- Rear half of the armour shield that a toy robot wears outside its left forearm.
- Datum: elbow axis on the seam; x away from the body, y up, z rearward.
- Front half meets it at z = 0. Its blade's rim runs through (23, −2.5), (26.3, −14), (24.8, −38), (15.5, −68) and (10.5, −79); at the top a 9 mm round notch along x, centred at y = 2, passes through both halves. Its 4.4 mm screw post, at (20.5, −19), projects 1.2 mm; a 2.2 × 8 screw comes from behind.
- Forearm inside, closed before the shield goes on: x −14.3 to 13 and z to 14.8 at y = −22; x −12.5 to 12 and z to 13.3 at y = −44. It has a 2.5 mm hole along z at (−2, −38). Below it, the hand lies beside the blade: on the seam it reaches x = 9 at y = −59 and 6.7 at y = −79, and it rises to z = 15.5.
- The upper arm's round elbow ear reaches x = 17 at 4.5 mm radius, 15.5 at 6.5 mm, and turns 70° against the shield.
- Load: up to 10 N at the lower tip, when a child bends the elbow by it.
- 100,000 a year.

The shield must grip the forearm without a screw into it, because the forearm is closed first. Two ABS halves clamp round it like a cuff.

A band from y = −9 to −44 wraps the forearm with 0.2 mm of clearance at its two ends. Inside it, a 2.35 mm peg enters the forearm's hole, so the shield can neither slide down nor turn. One screw, out in the blade where there is depth for its boss, then closes both halves. A 2.6 mm rib ties that boss to the blade's outer edge.

The blade is 80 mm long and made of flat facets, which stiffen a wall of only 1.6 mm. Near the elbow a pocket 12 mm deep cuts the inside back to x = 19.3 and y = −7.6, so the upper arm's ear turns past it with 1.1 mm to spare.

The screw's head lies in a 4.8 mm well at the back. A cup below the well takes the front half's post and lines up the rims. The band's faces lean by 3°, since core and cavity shut on each other there.

The band's room runs 2.7 mm into the buckle on its body side, which leaves a 1.6 mm wall. A solid buckle would be 4.3 mm thick beside walls of 1.6 mm, so it would sink and lengthen the cooling.

CAD program (build123d, mm):

```python
"""Shield back left.

The sizes below have x away from the body; the mirror at the end turns them, so in the result x runs toward the body.
"""

import math
from bisect import bisect
from functools import cache
from itertools import accumulate, combinations
from build123d import *

DRAFT = 1.5  # outer faces
SHUT_DRAFT = 3  # faces with an opening, where cavity and core shut on each other
RIB, RIB_DRAFT = 1.1, 0.7
FIT = 0.1  # a side, between mouldings that locate each other
FLATTEST = 5  # armour facets meet at this angle or more
TALL = 60  # clears the deepest shell
POST_D, PILOT_D, PILOT_DEPTH, CLEAR_D, WELL_D, SPIGOT, SEAT = 4.4, 1.7, 7.3, 2.4, 4.8, 1.2, 2.7


def sin(degrees):
    return math.sin(math.radians(degrees))


def cos(degrees):
    return math.cos(math.radians(degrees))


def tan(degrees):
    return math.tan(math.radians(degrees))


def dot(a, b):
    return a[0] * b[0] + a[1] * b[1] + a[2] * b[2]


def cross(a, b):
    return a[1] * b[2] - a[2] * b[1], a[2] * b[0] - a[0] * b[2], a[0] * b[1] - a[1] * b[0]


def minus(a, b):
    return tuple(p - q for p, q in zip(a, b))


def oblong(x0, x1, y0, y1):
    return [(x0, y0), (x1, y0), (x1, y1), (x0, y1)]


def beside(path, by, closed):
    """The line that runs by to the right of path, with mitred corners."""
    count, line = len(path), []
    for k, p in enumerate(path):
        legs = [(path[j % count], path[(j + 1) % count]) for j in (k - 1, k) if closed or 0 <= j < count - 1]
        normals = [((b[1] - a[1]) / math.dist(a, b), (a[0] - b[0]) / math.dist(a, b)) for a, b in legs]
        (ux, uy), (vx, vy) = normals[0], normals[-1]
        reach = by / (1 + ux * vx + uy * vy)
        line.append((p[0] + (ux + vx) * reach, p[1] + (uy + vy) * reach))
    return line


def grown(outline, by):
    area = sum(a[0] * b[1] - a[1] * b[0] for a, b in zip(outline, outline[1:] + outline[:1]))
    return beside(outline if area > 0 else outline[::-1], by, True)


def stroke(path, width):
    """The outline of a rib or panel line along path."""
    return beside(path, width / 2, False) + beside(path, -width / 2, False)[::-1]


def solid_of(polygons):
    solid = Solid(Shell([Face(Wire.make_polygon(p)) for p in polygons]))
    return solid.fix()


def pad(outline, start, end, draft=0.0):
    """The outline extruded from Z = start to Z = end; draft narrows it on the way, and a negative one widens it."""
    near = [(*p, start) for p in grown(outline, 0)]
    far = [(*p, end) for p in grown(outline, -abs(end - start) * tan(draft))]
    return solid_of([near, far, *([near[k - 1], near[k], far[k], far[k - 1]] for k in range(len(near)))])


def turned(profile, at=(0, 0)):
    """The profile (radius, Z) revolved about the upright through at."""
    return Pos(*at) * Solid.revolve(Face(Wire.make_polygon([(r, 0, z) for r, z in profile])), 360, Axis.Z)


def peg(at, d, start, end, draft=0.0):
    """A round pin of diameter d at Z = start, drafted like a pad."""
    return turned([(0, start), (d / 2, start), (d / 2 - abs(end - start) * tan(draft), end), (0, end)], at)


def rod(d, a, b):
    return Solid.make_cylinder(d / 2, math.dist(a, b), Plane(a, z_dir=minus(b, a)))


def facet_planes(corners, draft):
    """The planes of the armour that is stretched over these corners, with a drafted skirt down to the seam."""
    found, lean = [], sin(draft)
    for a, b, c in combinations(corners, 3):
        n = cross(minus(b, a), minus(c, a))
        if (size := math.hypot(*n)) > 1 and abs(n[2]) > lean * size:
            found.append((size, tuple(v / math.copysign(size, n[2]) for v in n), a))
    for a, b in combinations(corners, 2):
        dx, dy, dz = minus(b, a)
        if (run := math.hypot(dx, dy)) > abs(dz) / 4:
            for way in (1, -1):
                angle = math.atan2(dy, dx) + way * math.acos(-tan(draft) * dz / run)
                found.append((run * 10, (cos(draft) * math.cos(angle), cos(draft) * math.sin(angle), lean), a))
    outer = [(size, n) for size, n, a in found if all(dot(n, p) < dot(n, a) + 1e-6 for p in corners)]
    even, normals = all((-x, y, z) in corners for x, y, z in corners), []
    for size, n in sorted(outer, reverse=True):
        if even and abs(n[0]) < sin(FLATTEST / 2):
            n = (0, n[1] / math.hypot(*n[1:]), n[2] / math.hypot(*n[1:]))
        if all(dot(n, m) < cos(FLATTEST) for m in normals):
            normals += [n, (-n[0], *n[1:])] if even and n[0] else [n]
    return [(n, max(dot(n, p) for p in corners)) for n in normals]


def faceted(corners, wall=0.0, blend=0.0, draft=DRAFT):
    """A faceted body over the corners (X, Y, Z), its edges rounded by blend. With wall: the room inside it."""
    blend = max(blend - wall, 0)
    planes = [(n, d - wall - blend) for n, d in facet_planes(corners, draft)] + [((0, 0, -1), 1 if wall or blend else 0)]
    polygons = []
    for n, d in planes:
        sheet = Plane(Vector(n) * d, z_dir=n)
        polygon = [tuple(sheet.from_local_coords(p)) for p in oblong(-400, 400, -400, 400)]
        for m, e in planes:
            if m is not n:
                gaps, kept = [dot(m, p) - e for p in polygon], []
                for k, p in enumerate(polygon):
                    if gaps[k - 1] * gaps[k] < 0:
                        kept.append(tuple(u + (v - u) * gaps[k - 1] / (gaps[k - 1] - gaps[k]) for u, v in zip(polygon[k - 1], p)))
                    if gaps[k] <= 0:
                        kept.append(p)
                polygon = [p for k, p in enumerate(kept) if math.dist(p, kept[k - 1]) > 1e-6]
        if len(polygon) > 2:
            polygons.append(polygon)
    solid = solid_of(polygons)
    return solid.offset_3d(None, blend).intersect(pad(oblong(-300, 300, -300, 300), -1 if wall else 0, 100)).solids()[0] if blend else solid


def arch(y, x0, x1, high, full, foot, slope):
    """The section at Y = y: x0 to x1 wide on the seam. full: 2 is an ellipse, 6 nearly square."""
    half, rise = (x1 - x0) / 2, high - foot
    lean = min(slope * rise, 0.6 * half)
    turns = [(k * math.pi / 400, math.sin(k * math.pi / 400) ** (2 / full) if 0 < k < 400 else 0) for k in range(401)]
    fine = [
        (x0 + half + (half - lean * r) * math.copysign(abs(math.cos(t)) ** (2 / full), math.cos(t)), y, foot + rise * r) for t, r in turns
    ]
    run = [0, *accumulate(math.dist(a, b) for a, b in zip(fine, fine[1:]))]
    spots = [(bisect(run, s := run[-1] * k / 12) - 1, s) for k in range(1, 12)]
    points = [
        fine[0], *(tuple(u + (v - u) * (s - run[i]) / (run[i + 1] - run[i]) for u, v in zip(fine[i], fine[i + 1])) for i, s in spots),
        fine[-1],
    ]
    ways = [Vector(-lean, 0, way * rise).normalized() * (run[-1] / 12) for way in (1, -1)]
    curve = Edge.make_spline([Vector(p) for p in points], ways, parameters=list(range(13)), scale=False)
    return Wire([curve, Edge.make_line(fine[-1], fine[0])])


def swelling(rows, wall=0.0, crown=0, sections=12):
    """A smooth body lofted through rows (Y, X from, X to, height, fullness), its last crown millimetres domed. With wall: the room inside it."""
    if wall:
        near = [(rows[max(k - 1, 0)], rows[min(k + 1, len(rows) - 1)]) for k in range(len(rows))]
        rows = [
            (r[0], *(r[i] + way * wall * math.hypot(1, (b[i] - a[i]) / (b[0] - a[0])) for i, way in ((1, 1), (2, -1), (3, -1))), r[4])
            for r, (a, b) in zip(rows, near)
        ]
        rows = [(rows[0][0] + wall, *rows[0][1:]), *rows[1:-1], (rows[-1][0] - wall, *rows[-1][1:])]
    if crown:
        y, x0, x1, high, full = rows[-1]
        shares = (1, 0.99, 0.97, 0.93, 0.87, 0.8, 0.7, 0.6, 0.5, 0.4, 0.3, 0.2, 0.1)
        rows = rows[:-1] + [
            (y - (crown - wall) * (1 - math.sqrt(1 - f * f)), (x0 + x1 - (x1 - x0) * f) / 2, (x0 + x1 + (x1 - x0) * f) / 2, high * f, full)
            for f in shares
        ]
    steps = [math.hypot(b[0] - a[0], max(abs(v - u) for u, v in zip(a[1:4], b[1:4]))) for a, b in zip(rows, rows[1:])]
    rates = [[(v - u) / h for u, v in zip(a, b)] for a, b, h in zip(rows, rows[1:], steps)]
    slopes = [rates[0], *([2 * p * q / (p + q) if p * q > 0 else 0 for p, q in zip(a, b)] for a, b in zip(rates, rates[1:])), rates[-1]]
    count, even = 18 if crown else sections, []
    for i in range(count):
        s, k = i * sum(steps) / (count - 1), 0
        while k < len(steps) - 1 and s > steps[k]:
            s, k = s - steps[k], k + 1
        t, h = s / steps[k], steps[k]
        even.append(
            [
                (1 + 2 * t) * (1 - t) ** 2 * a + t * (1 - t) ** 2 * h * p + t * t * (3 - 2 * t) * b + t * t * (t - 1) * h * q
                for a, b, p, q in zip(rows[k], rows[k + 1], slopes[k], slopes[k + 1])
            ]
        )
    near = [(even[max(k - 1, 0)], even[min(k + 1, count - 1)]) for k in range(count)]
    steep = [min(math.hypot(1, max(abs(b[1] - a[1]), abs(b[2] - a[2])) / (b[0] - a[0])), 4) for a, b in near]
    return Solid.make_loft([arch(*r, -1 if wall else 0, tan(DRAFT) * s) for r, s in zip(even, steep)])


def on_seam(outline):
    return [(*p, 0) for p in outline]


def cut(*tools):
    add(list(tools), mode=Mode.SUBTRACT)


def column(shape, start=-5):
    """An outline, or a circle (X, Y, diameter), extruded through a half shell."""
    return pad(shape, start, TALL) if isinstance(shape, list) else peg(shape[:2], shape[2], start, TALL)


def emboss(surface, height, *shapes):
    """Raises panels on the surface."""
    add([s for shape in shapes for s in (Pos(Z=height) * surface).intersect(column(shape)).solids()])


def engrave(surface, depth, *shapes):
    """Sinks panels and lines into the surface."""
    cut(*(max(column(shape).cut(Pos(Z=-depth) * surface).solids(), key=lambda s: s.bounding_box().max.Z) for shape in shapes))


def hollow(room, *standing):
    """Hollows a shell, and leaves its bosses and ribs standing in the room."""
    bodies = room if isinstance(room, list) else [room]
    cut(*(Part() + bodies - list(standing) if standing else Part() + bodies).solids())


def rib(path, foot=0.0, thick=RIB):
    return pad(stroke(path, thick), foot, TALL, -RIB_DRAFT)


def notch(outline, depth):
    """An opening in the rim, or a pocket, that the core forms."""
    return pad(grown(outline, 3 * tan(RIB_DRAFT)), -3, depth, RIB_DRAFT)


def posts(points, foot=0.0):
    return [peg(p, POST_D, foot, TALL, -RIB_DRAFT) for p in points]


def pilot_holes(points, foot=0.0, depth=PILOT_DEPTH):
    cut(
        *(
            turned(
                [
                    (0, foot - 1), (PILOT_D / 2 + 0.3, foot - 1), (PILOT_D / 2 + 0.3, foot), (PILOT_D / 2 + 0.03, foot + 0.3),
                    (PILOT_D / 2 + 0.03 - depth * tan(RIB_DRAFT), foot + depth), (0, foot + depth),
                ],
                p,
            )
            for p in points
        )
    )


def spigots(points):
    """The tips of the screw posts, which locate the other half, and their pilot holes."""
    add([turned([(0, -SPIGOT), (POST_D / 2 - 0.3, -SPIGOT), (POST_D / 2, 0.3 - SPIGOT), (POST_D / 2, 0), (0, 0)], p) for p in points])
    pilot_holes(points, -SPIGOT)


def wells(points):
    return [peg(p, WELL_D, SEAT, TALL + 1, -RIB_DRAFT) for p in points]


def well_bosses(points):
    return [peg(p, WELL_D + 2 * RIB, 0, TALL, -RIB_DRAFT) for p in points]


def screw_seats(points):
    """Under each well: the cup for the other half's spigot and the screw's clearance hole."""
    cup = POST_D / 2 + FIT
    cut(
        *(
            turned(
                [
                    (0, -1), (cup + 0.3, -1), (cup + 0.3, 0), (cup, 0.3), (cup, SPIGOT), (CLEAR_D / 2, SPIGOT), (CLEAR_D / 2, SEAT),
                    (0, SEAT),
                ],
                p,
            )
            for p in points
        )
    )


def fastened(points, threaded):
    """Finishes a half's screw bosses: the half with the posts takes the thread, the other the heads."""
    (spigots if threaded else screw_seats)(points)


def bosses(points, threaded):
    return posts(points) if threaded else well_bosses(points)


TRIM_PEG = 2.4
FOREARM = [(-68, -10, 8, 10, 3), (-44, -12.5, 12, 13.3, 3), (-22, -14.3, 13, 14.8, 3), (-8, -15, 13, 14.3, 3), (8, -14, 12.5, 13, 3)]
HAND = [(-9.5, -59, 9), (8.5, -59, 9), (-3, -62.5, 13.5), (6.5, -62.5, 13.5), (6, -79, 13.8), (-1, -82.5, 13.8), (-7.5, -77, 13.8), (0, -73, 15.5)]
BAND = on_seam([(-16.8, -44), (-16.8, -22), (14, -9), (18, -10), (18, -44)]) + [
    (-16.4, -43, 11), (-16.4, -23, 11), (-11, -43, 17), (-11, -23, 17.3), (13.6, -12.5, 18), (13.2, -43, 17.7), (17.3, -13.5, 16.6),
    (17, -43, 16.6),
]
BUCKLE = [(-15.2, -39, 9), (-15.2, -24, 9), (-19.5, -37.5, 7.5), (-19.5, -25.5, 7.5)]
BUCKLE_ROOM = [(-13.05, -39.75, 9.75), (-13.05, -23.25, 9.75), *BUCKLE[2:]]  # the buckle's faces run on, so that its room opens into the band's
BLADE_TOP = on_seam([(26.3, -14), (24.8, -38), (21.8, -46), (11, -46), (13.5, -9), (19.5, 1), (22, 1)]) + [
    (25.9, -14, 8), (24.5, -38, 8), (21, 0.5, 10), (13.8, -11, 19), (13, -44, 19.5), (20, -15, 16), (19, -40, 16.5),
]
BLADE_TIP = on_seam([(24.5, -37), (15.5, -68), (10.5, -79), (6.8, -79), (9, -58), (11.5, -37)]) + [
    (24.2, -38, 7.8), (15.2, -68, 7), (10, -78.5, 7), (7.5, -77, 12), (12.5, -39, 19), (10.5, -66, 15), (18.5, -40, 16.3),
]
SHIELD_SCREWS = [(20.5, -19)]
SHIELD_PEG = (-2, -38)


@cache
def shield_skin(front):
    with BuildPart() as skin:
        if front:
            band, top, tip = faceted(BAND, draft=SHUT_DRAFT), faceted(BLADE_TOP), faceted(BLADE_TIP)
            add([band, top, tip, faceted(BUCKLE)])
            emboss(band, 1.2, [(-8, -36), (9, -37), (10.5, -18), (-8, -28)])
            engrave(Pos(Z=1.2) * band, 0.6, (-4.5, -32, 3))
            engrave(
                top, 0.7, *([(14.5, y), (17.5, y - 2), (17.5, y + 0.8), (14.5, y + 2.8)] for y in (-19, -23, -27, -31)), (18.5, -37, 3.6),
            )
            engrave(top, 0.6, stroke([(15, -13.5), (19.5, -10.5), (20.5, -4)], 1), stroke([(22.3, -9), (22.6, -14.5)], 1))
            engrave(tip, 0.5, stroke([(18, -49), (11.5, -62)], 1))
        else:
            add(shield_skin(True))
            cut(*wells(SHIELD_SCREWS))
    return skin.part


def shield(front):
    with BuildPart() as shell:
        add(shield_skin(front))
        clear = [
            swelling(FOREARM, -0.2), faceted(HAND, -0.3, draft=SHUT_DRAFT), rod(9, (15, 2, 0), (30, 2, 0)),
            notch([(5, -7.6), (19.3, -7.6), (19.3, -2), (17.5, 0), (17.5, 9), (5, 9)], 12), notch(oblong(5, 17.4, -7.5, 9), 25),
        ]
        clear += [notch([(5, -40), (15, -40), (11, -62), (5, -62)], 6)]
        hollow(
            [faceted(BAND, 1.6, draft=SHUT_DRAFT), *(faceted(c, 1.6) for c in (BUCKLE_ROOM, BLADE_TOP, BLADE_TIP)), *clear],
            *bosses(SHIELD_SCREWS, front),
            peg(SHIELD_PEG, TRIM_PEG - 0.05, 11.5, TALL, -RIB_DRAFT), *(rib([p, (27, p[1])], 0, 2.6) for p in SHIELD_SCREWS),
        )
        fastened(SHIELD_SCREWS, front)
    return shell.part


@cache
def make_shield_back_right():
    return shield(False)


piece = make_shield_back_right()

with BuildPart() as other:
    add(piece)
    mirror(about=Plane.YZ, mode=Mode.REPLACE)

result = other.part
```
